This rotor carries three rollers round a peristaltic pump at 600 rpm. Heights are from the pump's bracket.

The gear motor's shaft is 6 mm, with a flat 2.5 mm from its axis from z 3.8 to 18. Peak torque is 0.85 N m. The rollers are 13 mm across and 15.9 long, and turn on 5 × 20 mm steel dowels at a radius of 14.1 mm. Each roller is put in from the side before its dowel.

The tube is 9.6 mm round and lies against a track of 23 mm radius, centred at z 13.75. Pinched, it spreads to 14 mm, and it must not wander off the rollers. It is fitted, and later replaced, from above with the rotor in place.

The housing's floor is at z 3.5 and its cover at z 24. Pesticide may leak in. We need 16,000 a year.

At peak torque one roller may have to push with 0.85 / 0.0141 = 60 N. A dowel held only in a 2 mm disc would lever on it with 60 × 9 = 540 N mm, so I hold each dowel at both ends. That makes the rotor a spool: a 44 mm disc below, an 11 mm hub, and a flange above.

Disc and flange are 16.05 mm apart. The rollers have 0.15 mm of end play. The flattened tube lies 20.6 to 23 mm from the axis. A 42 mm disc would catch only 0.4 mm of it, so mine is 44 mm: it reaches 1.4 mm under the tube and still turns clear of the track.

The flange can't keep the tube down, as its corners end at 20 mm, 0.6 mm short of it. That falls to the cover's ring, 43 mm inside and 45.9 mm outside. It ends at z 23, which lets the tube's edge climb 1.3 mm past the rollers' ends. I ask the cover's designer to bring it down to z 21.2, between the tube's edge at 20.75 and the rollers' ends at 21.7. There it clears the rollers by 0.9 mm and the flange's corners by 1.5 mm. The pump needs that longer ring before it is built.

A round flange would block the tube's way in. Mine has three corners round the dowels and straight sides 13 mm from the axis, which leaves 10 mm to the track for a 9.6 mm tube.

At this volume it is die-cast in zinc, with two slides forming the groove, then nickel-plated against the leaks. The dowel holes are reamed through flange and disc in one pass to 4.97 mm, for a press fit in line. The flatted bore tapers, and fits closest at its lower end.

CAD program (build123d, mm):

```python
"""Pump rotor. A spool: its disc and its three-cornered flange hold each roller's pin at both ends."""

import math
from build123d import *

WALL = 2  # moulded covers
DRAFT = 1
CAST_DRAFT = 1.5
COVE = WALL / 2  # radius of a moulding's inside corners
PUMP_SHAFT = 6
TRACK_R = 23
ROLLER_D, ROLLER_R, ROLLER_PIN, ROLLER_ANGLES = 13, 14.1, (5, 20), (60, 180, 300)  # the rollers squeeze the tube's two walls from 3.2 to 2.4
ROLLER_Z = (5.8, 21.7)
ROTOR_DISC = (44, 2)  # its rim reaches under the flattened tube
ROTOR_HUB, ROTOR_LOBE, ROTOR_FLAT, ROLLER_END_PLAY = 11, 6, 12, 0.15
ADD = Mode.ADD
CUT = Mode.SUBTRACT
SIDE_VIEW = Plane.XZ  # x and z as drawn; it extrudes toward -y


def tan(angle):
    return math.tan(math.radians(angle))


def polar(r, angles):
    return [(r * math.cos(math.radians(a)), r * math.sin(math.radians(a))) for a in angles]


def level(z):
    return Plane.XY.offset(z)


def outline(points, plane=Plane.XY, r=0, inset=0):
    """A closed polygon with rounded corners."""
    area = sum(a[0] * b[1] - b[0] * a[1] for a, b in zip(points, [*points[1:], points[0]]))
    with BuildSketch(plane) as sketch:
        Polygon(*(points if area > 0 else points[::-1]), align=None)
        if inset:
            offset(amount=-inset, kind=Kind.INTERSECTION)
        if r:
            fillet(sketch.vertices(), r)
    return sketch.sketch


def prism(points, z0, z1, r=0, draft=0, inset=0, mode=ADD, plane=Plane.XY):
    """An outline extruded from z0 to z1; with draft it narrows on the way."""
    start = outline(points, plane.offset(z0), r, inset)
    if not draft:
        return extrude(start, z1 - z0, dir=plane.z_dir, mode=mode)
    lean = abs(z1 - z0) * tan(draft)
    return loft([start, outline(points, plane.offset(z1), r and max(r - lean, 0.5), inset + lean)], ruled=True, mode=mode)


def turned(profile, spots=((0, 0),), mode=ADD, plane=Plane.XY, coves=()):
    """A profile of (radius, height) revolved at each spot; its corners under coves are rounded."""
    section = outline(profile, SIDE_VIEW)
    for r, z in coves:
        section = section.face().fillet_2d(COVE, section.vertices().sort_by_distance((r, 0, z))[:1])
    solid = revolve(section, Axis.Z, mode=Mode.PRIVATE)
    with Locations(*(plane.location * Pos(spot) for spot in spots)):
        add(solid, mode=mode)


def bosses(spots, d, z0, z1, draft=DRAFT, **how):
    """Round bosses, d across at z0."""
    turned([(0, z0), (d / 2, z0), (d / 2 - abs(z1 - z0) * tan(draft), z1), (0, z1)], spots, **how)


def holes(spots, d, z0, z1, draft=0, plane=Plane.XY):
    bosses(spots, d, z0, z1, draft, mode=CUT, plane=plane)


def flatted(d, flat, z0, z1, mode=ADD, draft=0):
    """A shaft or bore with one flat, that far from its axis."""
    with BuildSketch(level(z0)) as sketch:
        Circle(d / 2)
        with Locations((flat + d / 2, 0)):
            Rectangle(d, d, mode=CUT)
    extrude(sketch.sketch, z1 - z0, taper=draft, mode=mode)


ROTOR_Z = ROLLER_Z[0] - ROTOR_DISC[1]
ROTOR_TOP = ROTOR_Z + ROLLER_PIN[1]


def roller_groove(reach):
    """The rollers' room round the rotor's hub; its flanks have draft, and meet the rollers at their inner edges."""
    flank = [(r, (r - ROLLER_R + ROLLER_D / 2) * tan(CAST_DRAFT)) for r in (ROTOR_HUB / 2, reach)]
    with BuildPart(mode=Mode.PRIVATE) as groove:
        turned([*((r, ROLLER_Z[0] - lean) for r, lean in flank), *((r, ROLLER_Z[1] + ROLLER_END_PLAY + lean) for r, lean in reversed(flank))])
        fillet(groove.edges().filter_by(GeomType.CIRCLE).group_by(SortBy.RADIUS)[0], COVE)
    return groove.part


reamed = True

step = ROTOR_Z + ROTOR_FLAT
with BuildPart() as rotor:
    bosses([(0, 0)], ROTOR_DISC[0], ROTOR_Z, step)
    prism(polar(ROLLER_R + 2 * ROTOR_LOBE, ROLLER_ANGLES), step, ROTOR_TOP, r=ROTOR_LOBE, draft=CAST_DRAFT)
    add(roller_groove(TRACK_R), mode=CUT)
    flatted(PUMP_SHAFT + 0.4, 2.7, step, ROTOR_Z, mode=CUT, draft=0.8)
    holes([(0, 0)], PUMP_SHAFT + 0.6, step, ROTOR_TOP, draft=-DRAFT)
    if reamed:
        holes(polar(ROLLER_R, ROLLER_ANGLES), ROLLER_PIN[0] - 0.03, ROTOR_Z, ROTOR_TOP)

result = rotor.part
```
